Two ropes enter a climbing robot through its deck, and each is turned toward its winch by a pulley. One part under the deck must hold both pulleys.

Datum: the deck's underside, midway between its two screw holes.

- The ropes come down 54 mm to each side and 22 mm behind the line of the holes, on the side toward the wall.
- Each pulley is 15.8 mm wide, 48 mm in diameter, and runs on an 8 × 16 mm shoulder screw with an 11 mm long M6 thread. The axles lie 33 mm below the deck, in line.
- The deck is 4 mm thick, with two 6.6 mm holes 32 mm to each side.
- A rope at 736 N turns through 24° and pushes its pulley sideways, across the axle, with 306 N.
- The winches leave 80 mm free under the deck.
- Wet, outdoors.
- One per robot, 50 a year.

A plain block can hold both axles and hang from the deck, so I saw it from 40 × 16 mm flat bar in 6061-T6, drill and tap it, and anodise it.

Its length follows from the ropes. Each pulley's middle stands 8 mm off the block's end, so the block is 2 × (54 − 8) = 92 mm long. The axle threads are tapped into its ends, 13 mm deep.

The pulley force tips the block about its top edge: 306 N × 33 mm = 10.1 N m. With 8 mm from screw line to edge, the screws pull with about 1.3 kN in all. The loaded pulley sits outside its nearest screw, which raises that screw's share to some 1.7 kN. An M6 thread 14 mm deep holds that easily.

A 25 mm cross hole lightens the middle and leaves 7.5 mm above and below. It stays clear of all four threads.

The part in CadQuery (millimetres):

```python
"""Lead post. It hangs under the deck; a pulley at each end turns a rope from its fairlead to its winch."""

import cadquery as cq

PITCH = {3: 0.5, 4: 0.7, 5: 0.8, 6: 1, 8: 1.25, 12: 1.75}
SHEAVE_WIDTH = 42
GROOVES = [5 + 9 * k for k in range(4)]
UPPER_GROOVES = [SHEAVE_WIDTH - z for z in GROOVES[::-1]]  # across the winch's upper sheave; the rope runs onto the last one
INNER_CHEEK_X = 0.7
INNER_CHEEK_T = 15
END_PLAY = 0.3
RING_T = 1
SHEAVE_X = INNER_CHEEK_X + INNER_CHEEK_T + RING_T + END_PLAY
ROPE_X = SHEAVE_X + UPPER_GROOVES[-1]
LEAD_POST_W, LEAD_POST_T, LEAD_POST_H, LEAD_POST_BOLT_X, LEAD_POST_HOLE = 2 * (ROPE_X - 8), 16, 40, 32, 25
LEAD_PULLEY_DROP = 33
BOTH = (1, -1)


def tapped(body, size, places, plane, depth):
    """Blind tapped holes, drilled three pitches deeper than the thread."""
    return (
        body.copyWorkplane(cq.Workplane(plane))
        .pushPoints(places)
        .hole(size, depth)
        .pushPoints(places)
        .hole(round(size - PITCH[size], 1), depth + 3 * PITCH[size])
    )


post = (
    cq.Workplane("XY")
    .rect(LEAD_POST_W, LEAD_POST_T)
    .extrude(-LEAD_POST_H)
    .copyWorkplane(cq.Workplane("XZ", origin=(0, -LEAD_POST_T / 2, -LEAD_POST_H / 2)))
    .hole(LEAD_POST_HOLE)
)
post = tapped(post, 6, [(s * LEAD_POST_BOLT_X, 0) for s in BOTH], cq.Plane.XY(), 14)
for s in BOTH:
    end = cq.Plane(origin=(s * LEAD_POST_W / 2, 0, -LEAD_PULLEY_DROP), xDir=(0, 1, 0), normal=(s, 0, 0))
    post = tapped(post, 6, [(0, 0)], end, 13)

result = post
```
